Four of these arches, 160 a year, hold up the soft back of a walking animal on which a visitor may lean with 400 N, usually shared by two arches but at worst falling on one. Each stands across a flat plate with 4 mm rivets 60 mm either side of the middle, and on ledges level with the plate's top, 89 to 97 mm out. A strip along the spine is riveted on top, its underside 95 mm above the plate, and the padding's hollow, 140.5 mm in radius about a line 43 mm below the plate's top, hangs on the arch by 2.5 mm hook tape.

Padding and tape leave an outer radius of 138 mm, which also brings the crown to the spine strip. I cut a strip 20 mm wide from 5 mm sheet, bend its feet inward and roll the arch. The feet run in to 50 mm from the middle, past the rivets, and rest on the ledges, so the load goes down there and the plate ties the feet together.

With 200 N on the crown, a pinned arch carries a moment of 0.14 × 200 × 135.5 = 3,800 N mm there. At the 4.2 mm rivet hole that is about 58 MPa, below the 193 MPa yield of 5052-H32. With all 400 N on one arch it is 0.14 × 400 × 135.5 / (15.8 × 5² / 6) = 115 MPa, still below the yield. In 3 mm sheet the same 400 N would give about 320 MPa, two thirds over the yield, and the arch would take a permanent bend. For the 5 mm sheet the feet are bent to 8 mm inside, and the rivets at feet and crown must grip 8 mm: the arch and the 3 mm plate or spine strip.

The soft alloy is chosen for the feet: their 8 mm inside radius could crack 6061-T6.

The model, in build123d:

```python
"""Rib. The origin is the arch's centre, 43 mm below the top of the plate (here the saddle), with y across the animal and z up.
HIP_Z, RIB_CENTRE, SADDLE_Z and SADDLE_TOP are heights above the ground."""

import math
from build123d import *

HIP_Z = 300
RIB_R, RIB_CENTRE = 138, 322
SHEET_T, BEND_R = 5, 8
SADDLE_T = 3
SADDLE_Z = HIP_Z + 62
SADDLE_TOP = SADDLE_Z + SADDLE_T
RIB_W = 20
RIB_TOE = 50
RIVET_Y = 60
RIVET_HOLE = 4.2


def rounds(places, d, z0, z1, plane=Plane.XY):
    """Cylinders between two heights: bosses, or holes if taken away."""
    return [plane * Pos(x, y, min(z0, z1)) * Solid.make_cylinder(d / 2, abs(z1 - z0)) for x, y in places]


CENTRE = [(0, 0)]


def rib_corner():
    """Centre of the bend between a rib's foot and its arch, from the arch's centre, and its angle there."""
    high = SADDLE_TOP + SHEET_T + BEND_R - RIB_CENTRE
    reach = RIB_R - SHEET_T - BEND_R
    return math.sqrt(reach ** 2 - high ** 2), high, math.degrees(math.asin(high / reach))


def rib_arch(radius, floor, corner):
    with BuildSketch() as arch:
        Circle(radius)
        split(bisect_by=Plane.ZX.offset(floor))
        fillet(arch.vertices(), corner)
    return arch.sketch


_, high, _ = rib_corner()
with BuildPart() as rib:
    with BuildSketch(Plane.YZ):
        for inset, mode in ((0, Mode.ADD), (SHEET_T, Mode.SUBTRACT)):
            add(rib_arch(RIB_R - inset, high - BEND_R - SHEET_T + inset, BEND_R + SHEET_T - inset), mode=mode)
        Rectangle(2 * RIB_TOE, 2 * high, mode=Mode.SUBTRACT)
    extrude(amount=RIB_W / 2, both=True)
    add(rounds([(0, -RIVET_Y), (0, RIVET_Y)], RIVET_HOLE, 0, high) + rounds(CENTRE, RIVET_HOLE, high, RIB_R + 1), mode=Mode.SUBTRACT)

result = rib.part
```
